We need the frame of a 0.37 kW flange motor, 30,000 a year. z runs from the mounting face, heights from the axis.

- Stator core: 110.09 js6, z 64 to 128, groove 5 x 1.2 mm along its top. It passes on 6.8 N m and 170 W. End turns: 103 mm across.
- Front shield: face at z 33, tongues 105.98 js7 x 3.
- Rear shield: face at z 142, socket 114.02 JS7, 3.3 deep.
- Both shields: four M4 bolts, 128 mm circle, top, bottom and sides.
- Terminal box: bare 58 mm square sole at height 68, centred at z 70.5; gasket 65 mm square; M4 screws at ±27. Six leads enter from the front end turns.
- Rating plate: two screws 67 mm apart, at one side.

Rotor gap: 0.3 mm. Air of up to 40 °C blows along the outside. Feet must follow without a new tool.

Shedding 170 W calls for fins, and 30,000 a year pays for a die that casts them with the pedestal and lugs, in A380. Four groups of parallel fins, one for each slide, reach 68 mm from the axis on a 4 mm wall.

The 110 mm bore (+0/-0.035) grips the core by 0.079 to 0.136 mm. Aluminium grows more than steel, so an M4 set screw in the core's groove backs up the grip when hot. Stator seat, front seat (106.02 JS7) and rear register (113.98 js7) are turned in one chucking, to keep the 0.3 mm gap even.

Seven lugs hold the shield nuts between cheeks, so they cannot turn. The pedestal fills the eighth place, at the top front, and is tapped there instead. Two 22 x 12 mm windows cut through the core's 1 mm shoulder, so no lead has to pass its edge. Rails and four cored bosses underneath are ready for feet.

The part in build123d (millimetres):

```python
"""Housing."""

import math
from functools import cache
from build123d import *

DRAFT = 1.5  # die castings, outside
CORE_DRAFT = 3  # die castings, in pockets
STOCK = 0.5  # on faces that are machined
QUARTERS = (0, 90, 180, 270)
M4, M4_CLEAR, M4_DRILL, M4_CORED, TAP_RUNOUT = 4, 4.5, 3.3, 3, 1.2
TONGUE_R = 53
FRONT, REAR = 33, 142  # the faces that the shields bear on
BODY_R = 59
REGISTER_R, REGISTER_L = 57, 3  # the rear shield fits over it
FRONT_ROOM_R, FRONT_LAND = 54, 4  # the bore round the front end turns, and the length of the tongues' seat
FIN_R, FIN_PITCH, FIN_TIP, FIN_DRAFT = 68, 9, 1.6, 3
FIN_AT = [(k + 0.5) * FIN_PITCH for k in (1, 2, 3, 4)]
FIN_RAMP = (10.5, 5)  # the fins reach full height this far from the front and from the rear
BOLT_PCR = 64
LUG_R, LUG_W, LUG_RAMP, NUT_GAP = 68.5, 10.6, 3.5, 7.3
FRONT_LUG, REAR_LUG = (5.5, 11), (4, 8.5)  # end wall, length
PAD_R, PAD_W, PAD_L, PAD_AT, PAD_HOLE, PAD_HOLE_DEEP = 67.5, 11, 7, (55.5, 122.5), 1.7, 6
RAIL_Y, RAIL_T, RAIL_ENDS = 58.5, 3, (41, 130)  # rails and bosses for the feet of other versions
FOOT_BOSS_L, FOOT_BOSS_W, FOOT_BOSS_AT, TOP_BOSS_Y = 12, 8.5, (53, 120), 63
BOX_AT, PEDESTAL, PEDESTAL_TOP, PEDESTAL_WALL = 70.5, 65, 68, 4
BOX_SCREW_AT, BOX_TAP_DEEP = 27, 12
LEAD_WINDOW = (22, 12, 14, 54)  # long, wide, off the middle, along the axis; they cut through the stator's shoulder, so that no lead has to pass it
TOP_TAP_DEEP = 15  # the top front bolt is tapped into the pedestal
CORE_R = 55
BORE_R = 33.5
CORE_AT = 64
SET_SCREW_AT = BOX_AT + BOX_SCREW_AT
LOW = (Align.CENTER, Align.CENTER, Align.MIN)
FLIP = Rot(180, 0, 0)


def slope(length, angle):
    return length * math.tan(math.radians(angle))


def radial(angle, r, z, inward=False):
    """A plane square to the radius at that angle, with its x along the motor."""
    way = Vector(1, 0, 0).rotate(Axis.Z, angle)
    return Plane(way * r + Vector(0, 0, z), x_dir=(0, 0, 1), z_dir=-way if inward else way)


def pad(long, wide, high, r=0.8, lean=DRAFT):
    """A drafted block with its top, of the given size, on z = 0."""
    with BuildPart() as block:
        with BuildSketch():
            RectangleRounded(long, wide, r)
        extrude(amount=-high)
        draft(block.faces().filter_by(Plane.XY, reverse=True), Plane.XY, lean)
    return block.part


def pocket(long, wide, deep, r=1.5, lean=CORE_DRAFT):
    """A drafted pocket with its mouth, of the given size, on z = 0; it goes in along +z."""
    less = slope(deep, lean)
    return Pos(0, 0, deep) * pad(long - 2 * less, wide - 2 * less, deep, r - less, lean)


def pin(d, deep, lean=CORE_DRAFT):
    """A tapered core pin or boss along +z."""
    return Solid.make_cone(d / 2, d / 2 - slope(deep, lean), deep)


def tapped(deep):
    """A blind M4 hole down from z = 0, with its tap drill."""
    return turned((0, 0), (M4 / 2, 0), (M4 / 2, -deep), (M4_DRILL / 2, -deep), (M4_DRILL / 2, -deep - TAP_RUNOUT), (0, -deep - TAP_RUNOUT - 1))


def turned(*points, rounds=()):
    """A body of revolution about z from (r, z) corners; rounds are (radius, numbers of corners)."""
    with BuildPart() as body:
        with BuildSketch(Plane.XZ) as section:
            Polygon(*points, align=None)
            for radius, corners in rounds:
                fillet([section.vertices().sort_by_distance((*points[k], 0))[0] for k in corners], radius)
        revolve(axis=Axis.Z)
    return body.part


def square(half):
    return [(x, y) for x in (-half, half) for y in (-half, half)]


TOP = radial(90, PEDESTAL_TOP, BOX_AT)
HOUSING_ENDS = (FRONT - STOCK, REAR + REGISTER_L + STOCK)
HOUSING_BORE = [(CORE_R + 0.5, REAR + REGISTER_L), (CORE_R, REAR + REGISTER_L - 1.5), (CORE_R, CORE_AT), (FRONT_ROOM_R, CORE_AT),
                (FRONT_ROOM_R, FRONT + FRONT_LAND + 1), (TONGUE_R + 0.01, FRONT + FRONT_LAND), (TONGUE_R + 0.01, FRONT + 0.1)]
PEDESTAL_HOLES = [*square(BOX_SCREW_AT), (SET_SCREW_AT - BOX_AT, 0)]


def housing_core():
    """The cast bore: a long drafted core from the fan end meets a short one."""
    a, b = HOUSING_ENDS
    mouth, meet = CORE_R - 0.35, FRONT + FRONT_LAND
    return turned((0, a), (TONGUE_R - 0.3, a), (TONGUE_R - 0.6, meet), (mouth - slope(b - meet, 0.95), meet), (mouth, b), (0, b))


def top_pin():
    return Pos(0, BOLT_PCR, FRONT - 1) * pin(M4_CORED, 8)


def lug(wall, long):
    """A bolt lug with its end wall at x = 0 and two cheeks that keep the nut from turning."""
    high = LUG_R - BODY_R
    with BuildPart() as part:
        with Locations((long - STOCK, 0, 0)):
            add(pad(2 * long, LUG_W, high + 2))
        with BuildSketch(Plane.XZ):
            Polygon((-1, 1), (-1, -high - 2), (long + LUG_RAMP, -high - 2), (long, 0), (long, 1), align=None)
        extrude(amount=LUG_W, both=True, mode=Mode.INTERSECT)
        with BuildSketch(Plane.YZ.offset(wall)):
            Polygon((NUT_GAP / 2 - 0.1, 0.3 - high), (NUT_GAP / 2 + 0.15, 0), (-NUT_GAP / 2 - 0.15, 0), (0.1 - NUT_GAP / 2, 0.3 - high), align=None)
        extrude(amount=long, mode=Mode.SUBTRACT)
    return part.part


@cache
def housing_casting():
    a, b = HOUSING_ENDS
    neck, fin_h = REGISTER_R + STOCK, 15
    with BuildPart() as casting:
        with BuildSketch(Plane.XY.offset(a)) as section:  # four groups of parallel fins, one for each slide
            Circle(BODY_R)
            with PolarLocations(0, 4):
                with Locations(*[(side * at, math.sqrt(FIN_R**2 - at**2) - fin_h / 2) for at in FIN_AT for side in (-1, 1)]):
                    Trapezoid(FIN_TIP + 2 * slope(fin_h, FIN_DRAFT), fin_h, 90 - FIN_DRAFT)
            fillet([v for v in section.vertices() if math.hypot(v.X, v.Y) < BODY_R + 1], 0.8)
            fillet([v for v in section.vertices() if math.hypot(v.X, v.Y) > FIN_R - 1], 0.6)
        extrude(amount=b - a)
        rim = BODY_R - 0.2
        add(turned((0, a), (rim, a), (rim, FRONT + 0.5), (FIN_R + 1, FRONT + FIN_RAMP[0] + 1), (FIN_R + 1, REAR - FIN_RAMP[1] - 1),
                   (rim, REAR - 0.5), (rim, REAR + 0.4), (neck, REAR + 0.7), (neck, b), (0, b)), mode=Mode.INTERSECT)  # ramps the fins down to the ends
        with Locations(TOP.offset(STOCK)):  # pedestal of the terminal box
            add(pad(PEDESTAL, PEDESTAL, 21, r=2))
        with BuildPart(mode=Mode.SUBTRACT):  # its well, down to the body
            with BuildSketch(TOP.offset(STOCK)) as well:
                Rectangle(PEDESTAL - 2 * PEDESTAL_WALL, PEDESTAL - 2 * PEDESTAL_WALL)
                with Locations(*square(BOX_SCREW_AT + 4.5)):
                    RectangleRounded(16, 16, 3, mode=Mode.SUBTRACT)
                with Locations((-PEDESTAL / 2, 0)):  # boss of the top front bolt
                    RectangleRounded(28, 8, 2, mode=Mode.SUBTRACT)
                with Locations((PEDESTAL / 2, 0)):  # boss of the stator's set screw
                    RectangleRounded(19, 8, 2, mode=Mode.SUBTRACT)
            extrude(amount=-20, taper=2)
            Cylinder(BODY_R - 0.5, b, align=LOW, mode=Mode.SUBTRACT)
        long, wide, off, at = LEAD_WINDOW
        with Locations(radial(90, BODY_R, at, inward=True)):
            with Locations((0, -off), (0, off)):
                add(pocket(long, wide, 11, r=3, lean=2), mode=Mode.SUBTRACT)
        for angle in QUARTERS:
            with Locations(radial(angle, LUG_R, REAR)):
                add(lug(*REAR_LUG), rotation=(0, 0, 180))
            with Locations(radial(angle, LUG_R, FRONT)):
                if angle != 90:
                    add(lug(*FRONT_LUG))
        with Locations(radial(90, PEDESTAL_TOP + STOCK, a + 4)):
            add(pad(8, LUG_W, 11))
        split(bisect_by=Plane.XY.offset(a))
        middle, span, high = sum(PAD_AT) / 2, PAD_AT[1] - PAD_AT[0], PAD_R - BODY_R
        for angle in (0, 180):  # rating plate pads, joined by two short fins
            with Locations(radial(angle, PAD_R, middle)):
                add(pad(span + PAD_L, PAD_W, high + 2, lean=2))
            with Locations(radial(angle, PAD_R, middle, inward=True)):
                add(pocket(span - PAD_L, PAD_W - 2 * FIN_TIP, high - 0.3), mode=Mode.SUBTRACT)
        edge = FIN_AT[-1]
        with BuildPart():  # foot rails with ramped ends
            with Locations(radial(270, RAIL_Y, (FRONT + REAR) / 2)):
                with Locations((0, -edge), (0, edge)):
                    add(pad(REAR - FRONT, RAIL_T, RAIL_Y - edge - 0.5, lean=2))
            with BuildSketch(Plane.ZY):
                Polygon((RAIL_ENDS[0], -RAIL_Y - 0.5), (RAIL_ENDS[1], -RAIL_Y - 0.5), (REAR - 2, -edge - 4), (REAR - 2, 0), (FRONT + 1, 0), (FRONT + 1, -edge - 8), align=None)
            extrude(amount=FIN_R, both=True, mode=Mode.INTERSECT)
        for angle, top, places in ((270, RAIL_Y, FOOT_BOSS_AT), (90, TOP_BOSS_Y, FOOT_BOSS_AT[1:])):  # cored bosses
            spots = [(z, side * (edge - 0.5)) for z in places for side in (-1, 1)]
            with Locations(radial(angle, top, 0)):
                with Locations(*spots):
                    add(pad(FOOT_BOSS_L, FOOT_BOSS_W, top - edge - 0.3, r=1.5))
            with Locations(radial(angle, top, 0, inward=True)):
                with Locations(*spots):
                    add(pin(5, top - edge - 3, 2.5), mode=Mode.SUBTRACT)
        with Locations(radial(90, PEDESTAL_TOP + STOCK, BOX_AT, inward=True)):
            with Locations(*PEDESTAL_HOLES):
                add(pin(M4_CORED, 9, 2), mode=Mode.SUBTRACT)
        add([housing_core(), top_pin()], mode=Mode.SUBTRACT)
    return casting.part


with BuildPart() as housing:
    add(housing_casting())
    end, r = REAR + REGISTER_L, REGISTER_R - 0.01
    add(turned((0, end), (r - 0.4, end), (r, end - 0.4), (r, REAR), (FIN_R + 2, REAR), (FIN_R + 2, end + 1), (0, end + 1)), mode=Mode.SUBTRACT)  # rear register
    add(turned((0, FRONT - 1), (FIN_R + 2, FRONT - 1), (FIN_R + 2, FRONT), (TONGUE_R + 0.5, FRONT), (TONGUE_R - 1, FRONT + 1.5), (0, FRONT + 1.5)), mode=Mode.SUBTRACT)  # front face
    add(turned((0, end), *HOUSING_BORE, (0, HOUSING_BORE[-1][1])), mode=Mode.SUBTRACT)  # seats of the stator and of the flange shield
    with BuildSketch(TOP):  # gasket face
        Rectangle(PEDESTAL + 14, PEDESTAL + 4)
    extrude(amount=2 * STOCK, mode=Mode.SUBTRACT)
    with Locations(TOP):
        with Locations(*square(BOX_SCREW_AT)):
            add(tapped(BOX_TAP_DEEP), mode=Mode.SUBTRACT)
    for angle in QUARTERS:
        with Locations(Rot(0, 0, angle) * Pos(BOLT_PCR, 0, REAR)):
            Hole(M4_CLEAR / 2, REAR_LUG[0])
        with Locations(Rot(0, 0, angle) * Pos(BOLT_PCR, 0, FRONT) * FLIP):
            if angle == 90:
                add(tapped(TOP_TAP_DEEP), mode=Mode.SUBTRACT)
            else:
                Hole(M4_CLEAR / 2, FRONT_LUG[0])
    with Locations(*[radial(angle, PAD_R, z) for angle in (0, 180) for z in PAD_AT]):
        Hole(PAD_HOLE / 2, PAD_HOLE_DEEP)
    with Locations(radial(90, PEDESTAL_TOP, SET_SCREW_AT)):
        Hole(M4 / 2, PEDESTAL_TOP - BORE_R)

result = housing.part
```
